A large ring gear turns below a steel plate, and a camera looks through its middle at the floor. Design the fixed hub that carries the gear's bearing. Heights are from the plate's top face.

The plate is 11 mm thick, with a 100 mm bore and four M6 threads on a 115 mm circle. The bearing is a 6918, 90 x 125 x 18, from −39 to −21; its inner ring is 101 mm outside and is pressed on. A bought flat-wire clip, 2 mm thick, is to keep it from dropping; the gear weighs about 6 kg. Tooth forces on the bearing reach 1.8 kN.

The camera's lens is at +11 and the floor at −99. It must see a circle of 130 mm. A fixed tube, 96 mm inside, rises from below to −45, and the hub must reach into it to keep grease off the lens. A bracket's legs stand 141 mm apart above the plate. 200 a year.

The view sets the bore. A 130 mm circle seen from 110 mm up needs 130 × 58/110 = 69 mm at the hub's lower end; I bore it 76 mm. That leaves a 7 mm wall under the 90 mm bearing seat. Bending there is 1.8 kN × 30 mm on 35,000 mm³, under 2 MPa, so strength doesn't decide anything.

I turn it from hollow C45 bar, with bearing seat and 100 mm spigot in one chucking, so that the gear runs true to the plate. The step between them meets only the inner ring. Below the bearing a groove 2.15 mm wide takes the clip.

A 128 mm flange, 8 mm thick, rests on the plate with four M6 screws and fits between the bracket's legs. The gear's weight therefore hangs from the flange. The lower end reaches −47, 2 mm into the tube, without touching it.

CAD program (build123d, mm):

```python
"""Idler hub. z = 0 is the floor; the plate's top face is at z = 99."""

import math
from build123d import *

ON_FLOOR = (Align.CENTER, Align.CENTER, Align.MIN)
CLEAR = {3: 3.4, 4: 4.5, 5: 5.5, 6: 6.6, 8: 9, 10: 11}


def polar(radius, angle):
    return (radius * math.cos(math.radians(angle)), radius * math.sin(math.radians(angle)))


def bolt_circle(d, count, start=0):
    return [polar(d / 2, start + 360 * k / count) for k in range(count)]


GROUND_GAP = 25
SEAT_PLATE_T = 8
BASE_TOP = GROUND_GAP + SEAT_PLATE_T
RAIL_H = 40
RAIL_TOP = BASE_TOP + RAIL_H
PAD_T = 15
LIFT_BASE_Z = RAIL_TOP + PAD_T
LIFT_BASE_T = 11
LIFT_BASE_TOP = LIFT_BASE_Z + LIFT_BASE_T
IDLER_BEARING = (90, 125, 18)
FLANGE_T = 8
IDLER_HUB_D, IDLER_HUB_BORE, IDLER_FLANGE_D, IDLER_BEARING_Z, IDLER_SCREWS = 100, 76, 128, 60, bolt_circle(115, 4, 45)


def turned(points):
    """Half section (radius, z) of a round piece."""
    with BuildSketch(Plane.XZ) as half:
        Polygon(*points, align=None)
    return half.sketch


def solid_of(outside, inside=None):
    """Half section from the outer and inner profiles, each listed with z rising."""
    return turned([*outside, *(inside[::-1] if inside else [(0, outside[-1][1]), (0, outside[0][1])])])


SPIGOT_PLAY = 0.02  # on the radius; comes off the spigot


def plain_bore(d, bottom, top):
    return [(d / 2 + 0.5, bottom), (d / 2, bottom + 0.5), (d / 2, top - 0.5), (d / 2 + 0.5, top)]


IDLER_BOTTOM = IDLER_BEARING_Z - 8
IDLER_SEAT_TOP = IDLER_BEARING_Z + IDLER_BEARING[2]
SHAFT_CLIP = (87.4, 2)
CLIP_PLAY = 0.15
IDLER_SEAT_R = IDLER_BEARING[0] / 2 + 0.007
IDLER_HUB_OUTSIDE = [(IDLER_SEAT_R - 1, IDLER_BOTTOM), (IDLER_SEAT_R, IDLER_BOTTOM + 1), (IDLER_SEAT_R, IDLER_SEAT_TOP), (IDLER_HUB_D / 2 - 0.6, IDLER_SEAT_TOP), (IDLER_HUB_D / 2 - SPIGOT_PLAY, IDLER_SEAT_TOP + 1.5),
                     (IDLER_HUB_D / 2 - SPIGOT_PLAY, LIFT_BASE_TOP), (IDLER_FLANGE_D / 2, LIFT_BASE_TOP), (IDLER_FLANGE_D / 2, LIFT_BASE_TOP + FLANGE_T)]
IDLER_HUB_INSIDE = plain_bore(IDLER_HUB_BORE, IDLER_BOTTOM, LIFT_BASE_TOP + FLANGE_T)

top, bottom = IDLER_BEARING_Z, IDLER_BEARING_Z - SHAFT_CLIP[1] - CLIP_PLAY
with BuildPart() as hub:
    revolve(solid_of(IDLER_HUB_OUTSIDE, IDLER_HUB_INSIDE), Axis.Z)
    revolve(turned([(SHAFT_CLIP[0] / 2, bottom), (IDLER_HUB_D, bottom), (IDLER_HUB_D, top), (SHAFT_CLIP[0] / 2, top)]), Axis.Z, mode=Mode.SUBTRACT)
    with Locations((0, 0, LIFT_BASE_TOP)), Locations(*IDLER_SCREWS):
        Cylinder(CLEAR[6] / 2, FLANGE_T, align=ON_FLOOR, mode=Mode.SUBTRACT)

result = hub.part
```
